- Holds a spun shade on a lamp socket, and lets the bulb's heat out behind it. The lamp is rated for 60 W.
- Socket: a male thread, 34 x 1 mm and 10.5 mm long, above a 35 mm shoulder.
- Shade neck: a lip 57 mm across, then a throat 52.2 mm across outside. The neck goes in 10.9 mm before the shade's cone meets the holder's rim.
- Three M3 thumbscrews at 120 degrees, with 10 mm shanks, must reach the throat behind the lip, 3.7 mm in from the rim.
- The shade weighs 0.3 kg, may point any way, and comes off by hand.
- Visible bare brass, dry rooms.
- 600 a year, with no press tools.

A stepped cup does all of this: a small threaded hub for the socket and a wide skirt for the shade. It is spun from 1.5 mm C260 brass over a mandrel.

The skirt is 62 mm outside and 59 mm inside, so the 57 mm lip enters with 1 mm to spare all round. It is 13 mm deep inside, about 2 mm more than the neck needs, so the cone seats on the rim before the lip touches bottom.

The wall gives an M3 thread three pitches, enough for finger-tight screws. Their tips reach 2.4 mm further in than the lip's edge and trap it.

The hub is spun closed at the thread's core size, then opened and threaded on the lathe. Of its 9 mm, the 4.5 mm before the bend carries full thread.

Twelve 5 mm holes in the flat between hub and skirt give 236 mm² for warm air. They are drilled in a jig, as are the screw holes.

The model, in OpenSCAD:

```openscad
// Fitter. Heights run from the inside of the skirt's floor: the rim is at 13,
// and the hub's end, on the socket's shoulder, at -9.

$fn = 96;
FN_LARGE = 144;  // for the turned faces
eps = 0.01;

FINE = 1;  // pitch of all lamp threads
M3 = 3;
SHELL_THREAD = 34;
// for a 2 1/4 inch neck
FITTER_D = 62;
FITTER_T = 1.5;
FITTER_R = 3;
FITTER_SKIRT = 13;
FITTER_HUB = 9;
VENTS = 12;
VENT_D = 5;
VENT_CIRCLE = 24.5;
VENT_TURN = 8;
THUMB_ANGLES = [60, 180, 300];
THUMB_AT = 9.3;

// The hub is spun at the thread's core size, and opened on the lathe.
hub = (SHELL_THREAD - FINE) / 2;
r = FITTER_D / 2 - FITTER_T;

// Quarter bend from angle a to angle b
function bend(centre, radius, a, b, steps = 12) =
    [for (i = [0:steps])
        let (t = a + (b - a) * i / steps)
        centre + radius * [cos(t), sin(t)]];

module shell() {
    hub_bend = [hub + FITTER_R + FITTER_T, -FITTER_R - FITTER_T];
    skirt_bend = [r - FITTER_R, FITTER_R];

    rotate_extrude($fn = FN_LARGE)
        polygon(concat(
            [[hub, -FITTER_HUB]],
            bend(hub_bend, FITTER_R + FITTER_T, 180, 90),
            bend(skirt_bend, FITTER_R, -90, 0),
            [[r, FITTER_SKIRT], [r + FITTER_T, FITTER_SKIRT]],
            bend(skirt_bend, FITTER_R + FITTER_T, 0, -90),
            bend(hub_bend, FITTER_R, 90, 180),
            [[hub + FITTER_T, -FITTER_HUB]]
        ));
}

module bore() {
    translate([0, 0, -FITTER_HUB - eps])
        cylinder(d = SHELL_THREAD, h = FITTER_HUB + FITTER_SKIRT + 2 * eps, $fn = FN_LARGE);
}

module vents() {
    for (i = [0:VENTS - 1])
        rotate([0, 0, VENT_TURN + i * 360 / VENTS])
            translate([VENT_CIRCLE, 0, -FITTER_HUB - eps])
                cylinder(d = VENT_D, h = FITTER_HUB + FITTER_SKIRT + 2 * eps);
}

module thumb_hole() {
    translate([FITTER_D / 2 - 2 * FITTER_T, 0, THUMB_AT])
        rotate([0, 90, 0])
            cylinder(d = M3, h = 2 * FITTER_T + eps);
}

difference() {
    shell();
    bore();
    vents();
    for (angle = THUMB_ANGLES)
        rotate([0, 0, angle])
            thumb_hole();
}
```
